In a camera drone, this part roofs the battery bay and carries the circuit boards and the camera's support. With x across, y aft and z up, it stands on a plate at z 48 with screw points at (±31.5, 18) and (±31.5, 98); the battery, 50 mm wide with its top at z 62, slides in from behind to y 10 and has a groove in its +x side at z 50.5, 4.6 high and 2 deep, so that it fits one way only, while a 72 × 92 board lies at z 69 over the same screw points and its battery plug, 21 × 9.5, leaves aft at z 75. The camera's guide rests at z 88 on feet 36 × 5.6 and 12 high at y 6 and y 106.4, with screws down into this part at (±15, 8.8) and (±15, 107.4), pressing 75 N down in front and pulling 44 N up behind in a hard landing; a cover 91 mm wide inside at z 50, with 5° draft and roof at z 109, is open at y 112 and must be closed there against drizzle, yet breathe. Three screws on each side hold the cover to this part, at y 23 and y 53 on z 72 and at y 107 on z 88. Yearly need: 250.

One piece has to locate a battery, boards, cover and camera support. Powder-printed PA12 builds all of it at once, undercuts included, and 250 a year wouldn't pay for so complicated a mould.

The bay is 51 mm wide inside with 1.6 mm walls, and its roof is 0.5 mm above the battery. A rib reaches 1.5 mm into the battery's groove. Four 6 mm columns rise to z 69 for the board, with screw pilots in both ends.

The guide's front foot rests on a bulkhead 2.5 mm thick. Beside its window, two legs at least 6 mm wide carry the landing load: 75 / (2 × 6 × 2.5) = 2.5 MPa in compression. The foot's middle lies 1.55 mm behind the bulkhead's, which adds 75 × 1.55 / (2 × 6 × 2.5² / 6) = 9.3 MPa of bending. Together that is 11.8 MPa, about a quarter of the 45 MPa or so that printed PA12 bears.

The rear bulkhead is 2 mm thick and follows the cover's inside with a 0.4 mm gap. Its louvres fall to the rear at 45°. They are 3.5 mm high in a 4 mm wall, so no level line leads straight through. Windows in the bay's roof and sides let out heat and save mass.

The part in CadQuery (millimetres):

```python
"""Deck. Roof of the battery bay, with the boards' columns and the two bulkheads that carry the rod guide"""

import math
import cadquery as cq

SIDES = (1, -1)
PLATE = 2
PLATE_Z = 46
BODY_BACK = 112
BATTERY = (50, 140, 29)
BAY_FRONT = 8
BAY_HALF = 25.5
BAY_WALL = 1.6
KEY_Y, KEY_Z, KEY = (96, 110), 50.5, (1.5, 3)  # a rib in the bay lets the battery in one way only
DECK_FRONT, DECK_ROOF, DECK_TOP = 6, 62.5, 100  # under the cover
COLUMNS = [(x, y) for x in (-31.5, 31.5) for y in (18, 98)]
BOARD = (72, 92, 1.6)
POWER_Z = 69
GUIDE_SCREWS, GUIDE_BOSS_D = [(x, y) for x in (-15, 15) for y in (8.8, 107.4)], 5
BATTERY_PLUG = (21, 9.5, 14)
BATTERY_PLUG_Z = POWER_Z + BOARD[2] + BATTERY_PLUG[1] / 2
COVER_R, COVER_WALL, COVER_DRAFT, COVER_EDGE, RIM_Z = 46.5, 1, 5, 3, 50
COVER_END = [(20, 110), (52, 95.5)]  # x, z of the roof's shoulder
COVER_GAP = 0.4
BATTERY_WINDOW = (22, 10.5)
SIDE_SCREWS = ((23, 72), (53, 72), (107, 88))
ROOF_WINDOW, ROOF_WINDOW_Y, BAY_VENT, BAY_VENT_Y, BAY_VENT_Z = (40, 40, 10), (35, 83), (11, 7), (32, 49, 67, 84), 56
FRONT_WINDOW, FRONT_WINDOW_Z = (34, 12, 5), 73
LOUVRE_X, LOUVRE_Z, LOUVRE_HIGH, LOUVRE_DEEP = (20, 34), (65, 71, 77, 83), 3.5, 4  # they fall to the rear at 45 degrees
GUIDE_D = 12
GUIDE_BLOCK = (36, 5.6)
GUIDE_SEAT = 8
GUIDE_Z = DECK_TOP - GUIDE_D
TAPPING_PILOT = 1.7
SINTER_PLAY = 0.5


def pad(x, y, z):
    """A block between limits."""
    return cq.Workplane(origin=(sum(x) / 2, sum(y) / 2, sum(z) / 2)).box(abs(x[1] - x[0]), abs(y[1] - y[0]), abs(z[1] - z[0]))


def bosses(d, points, z, length):
    """Upright cylinders from a height, up or (with a negative length) down."""
    return cq.Workplane(origin=(0, 0, z)).pushPoints(points).circle(d / 2).extrude(length)


def on_cover(side, y, z):
    """On the cover's side: z outward."""
    lean = math.radians(COVER_DRAFT)
    back = (z - RIM_Z) * math.tan(lean)
    return cq.Plane((side * (COVER_R - back), y, z), normal=(side * math.cos(lean), 0, math.sin(lean)))


def cover_body(inset):
    """The solid under the cover's skin behind its nose, that much further in."""
    (roof_x, roof), (end_x, end_z) = COVER_END
    roof -= 0.3
    lean = math.tan(math.radians(COVER_DRAFT))
    slope = (roof - end_z) / (end_x - roof_x)
    foot, top = COVER_R - inset, roof - inset
    end_z -= inset * math.hypot(1, slope)
    high = (end_z - RIM_Z + slope * (end_x - foot)) / (1 - slope * lean)  # where side and shoulder meet
    right = [(foot, RIM_Z), (foot - high * lean, RIM_Z + high), (end_x - (top - end_z) / slope, top)]
    return (
        cq.Workplane("XZ")
        .polyline(right + [(-x, z) for x, z in reversed(right)])
        .close()
        .extrude(-BODY_BACK)
        .edges("|Y").edges(">>Z[1]").fillet(COVER_EDGE - inset)
        .edges("|Y").edges(">Z").fillet(15 - inset)
    )


low, half, rear, notch = PLATE_Z + PLATE, BAY_HALF + BAY_WALL, BODY_BACK - 2, (GUIDE_BLOCK[0] + SINTER_PLAY) / 2

deck = pad((-half, half), (DECK_FRONT, BODY_BACK), (low, DECK_ROOF + BAY_WALL))
for x, y in COLUMNS:
    deck = deck.union(bosses(6, [(x, y)], low, POWER_Z - low))
    deck = deck.union(pad((0, x), (y - 1, y + 1), (low, DECK_ROOF + BAY_WALL)))

front = (
    cq.Workplane("XZ", origin=(0, DECK_FRONT, 0))
    .polyline([(-half, DECK_ROOF), (half, DECK_ROOF), (notch + 2, GUIDE_Z + 2), (-notch - 2, GUIDE_Z + 2)])
    .close()
    .extrude(-2.5)
)
width, height, radius = FRONT_WINDOW
window = pad((-width / 2, width / 2), (DECK_FRONT, DECK_FRONT + 2.5), (FRONT_WINDOW_Z - height / 2, FRONT_WINDOW_Z + height / 2))
deck = deck.union(front.cut(window.edges("|Y").fillet(radius)))

# the rear bulkhead closes the cover up to its roof
deck = deck.union(cover_body(COVER_WALL + COVER_GAP).intersect(pad((-50, 50), (rear, BODY_BACK), (RIM_Z, 120))))

# seats of the cover's side screws
under_cover = cover_body(COVER_WALL)
for side in SIDES:
    for y, z in SIDE_SCREWS[:-1]:
        seat = pad((side * 37, side * COVER_R), (y - 3, y + 3), (z - 8, z + 3))
        seat = seat.union(pad((side * BAY_HALF, side * 42), (y - 3, y - 1), (RIM_Z + 6, POWER_Z - 3)))
        deck = deck.union(seat.intersect(under_cover))
    y, z = SIDE_SCREWS[-1]
    seat = pad((side * 35, side * COVER_R), (y - 2.5, BODY_BACK), (z - 3, z + 3))
    deck = deck.union(seat.intersect(under_cover))

for y in (DECK_FRONT, BODY_BACK - GUIDE_BLOCK[1]):
    deck = deck.union(pad((-notch, notch), (y, y + GUIDE_BLOCK[1]), (GUIDE_Z - GUIDE_SEAT, GUIDE_Z)))
deck = deck.union(bosses(GUIDE_BOSS_D, GUIDE_SCREWS, GUIDE_Z, -GUIDE_SEAT))

for side in SIDES:
    deck = deck.union(
        pad(
            (side * notch, side * (LOUVRE_X[1] + BAY_WALL)),
            (BODY_BACK - LOUVRE_DEEP, BODY_BACK),
            (DECK_ROOF, LOUVRE_Z[-1] + LOUVRE_HIGH + LOUVRE_DEEP + BAY_WALL),
        )
    )
    for z in LOUVRE_Z:
        louvre = (
            cq.Workplane("YZ", origin=(side * LOUVRE_X[0], BODY_BACK, z))
            .polyline([(0, 0), (0, LOUVRE_HIGH), (-LOUVRE_DEEP, LOUVRE_DEEP + LOUVRE_HIGH), (-LOUVRE_DEEP, LOUVRE_DEEP)])
            .close()
            .extrude(side * (LOUVRE_X[1] - LOUVRE_X[0]))
        )
        deck = deck.cut(louvre)

deck = deck.cut(pad((-notch, notch), (DECK_FRONT, BODY_BACK), (GUIDE_Z, DECK_TOP + SINTER_PLAY / 2)))
deck = deck.cut(pad((-BAY_HALF, BAY_HALF), (BAY_FRONT, BODY_BACK), (low, DECK_ROOF)))
deck = deck.union(pad((BATTERY[0] / 2 - KEY[0], BAY_HALF), KEY_Y, (KEY_Z - KEY[1] / 2, KEY_Z + KEY[1] / 2)))

width, height, radius = ROOF_WINDOW
for y in ROOF_WINDOW_Y:
    window = pad((-width / 2, width / 2), (y - height / 2, y + height / 2), (DECK_ROOF, DECK_ROOF + BAY_WALL))
    deck = deck.cut(window.edges("|Z").fillet(radius))

vents = cq.Workplane("YZ").pushPoints([(y, BAY_VENT_Z) for y in BAY_VENT_Y]).slot2D(*BAY_VENT).extrude(half, both=True)
deck = deck.cut(vents)

# battery plug
width, height = BATTERY_WINDOW
window = pad(
    (-width / 2, width / 2),
    (BODY_BACK - GUIDE_BLOCK[1], BODY_BACK),
    (BATTERY_PLUG_Z - height / 2, BATTERY_PLUG_Z + height / 2),
)
deck = deck.cut(window.edges("|Y").fillet(1))

deck = deck.cut(bosses(TAPPING_PILOT, COLUMNS, low, 7.5))
deck = deck.cut(bosses(TAPPING_PILOT, COLUMNS, POWER_Z, -7.5))
deck = deck.cut(bosses(TAPPING_PILOT, GUIDE_SCREWS, GUIDE_Z, -GUIDE_SEAT))
for side in SIDES:
    for y, z in SIDE_SCREWS:
        deck = deck.cut(cq.Workplane(on_cover(side, y, z)).circle(TAPPING_PILOT / 2).extrude(-9))

result = deck
```
